Small wheels inside a robot's track press its lower run onto the ground, rolling on the upper edges of an 08B roller chain and keeping it from drifting sideways. The chain's plates are 11.8 mm high and 14.4 mm across the outside, and its pins are 17 mm long. The wheel's axis is fixed 19.9 mm above the line of the pins. It turns on two sealed bearings, 10 x 22 x 6 mm, whose inner rings are clamped against a spacer between them, 14 mm long and 13 mm across, so their outer faces stand 26 mm apart. One wheel may carry 90 N at about 290 rpm, in mud and grit and without lubrication. There are four in the robot, and one robot a year.

Running dry on steel edges points to acetal: it slides well, does not rust and turns easily from rod.

The axis height less half a plate gives the tread radius: 19.9 - 5.9 = 14 mm, so the tread is 28 mm across. It is 18 mm wide, which leaves 0.5 mm beside each end of the pins. Flanges of 36 mm reach 4 mm down past the link edges and hold the chain in line.

The wheel is 26 mm wide, flush with the bearings. Each sits in a 21.92 mm press seat, 6.1 mm deep, with 3 mm of acetal between seat and tread. The shoulders behind the seats are 13.8 mm apart, 0.2 mm less than the spacer. The clamping force therefore runs through spacer and inner rings, and does not squeeze the balls sideways against the wheel.

A 19 mm bore clears the spacer. The first seat is bored with the outside; the wheel is then parted off and turned round for the second.

CAD program (FreeCAD, mm):

```python
"""Road wheel."""

import FreeCAD as App
import Part
from FreeCAD import Vector

LEAD = 0.5
PLASTIC_PRESS = 0.08
WHEEL_BEARING = (10, 22, 6, 13.8)  # bore, outside, width, inner ring
WHEEL_W = 26
WHEEL_BORE = 19
ROAD_D = 28
ROAD_FLANGE_D = 36
ROAD_TREAD = 18
RING_PLAY = 0.1
WHEEL_SEAT_L = WHEEL_BEARING[2] + RING_PLAY


def wheel_bore(press):
    """The room for two bearings 6900, each against a shoulder."""
    seat, wide = WHEEL_BEARING[1] - press, WHEEL_SEAT_L
    half = [(WHEEL_BORE / 2, WHEEL_W / 2 - wide), (seat / 2, WHEEL_W / 2 - wide), (seat / 2, WHEEL_W / 2 - LEAD), (seat / 2 + LEAD, WHEEL_W / 2), (0, WHEEL_W / 2)]
    points = [Vector(r, 0, z) for r, z in half] + [Vector(r, 0, -z) for r, z in half[::-1]]
    profile = Part.Face(Part.makePolygon(points + points[:1]))
    return profile.revolve(Vector(0, 0, 0), Vector(0, 0, 1), 360)


wheel = Part.makeCylinder(ROAD_FLANGE_D / 2, WHEEL_W, Vector(0, 0, -WHEEL_W / 2))
wheel = wheel.makeChamfer(LEAD, [e for e in wheel.Edges if isinstance(e.Curve, Part.Circle)])
tread_base = Vector(0, 0, -ROAD_TREAD / 2)
groove = Part.makeCylinder(ROAD_FLANGE_D, ROAD_TREAD, tread_base)
groove = groove.cut(Part.makeCylinder(ROAD_D / 2, ROAD_TREAD, tread_base))  # the tread runs on the edges of the links
wheel = wheel.cut(groove)
wheel = wheel.cut(wheel_bore(PLASTIC_PRESS))

result = wheel.removeSplitter()
Part.show(result)
```
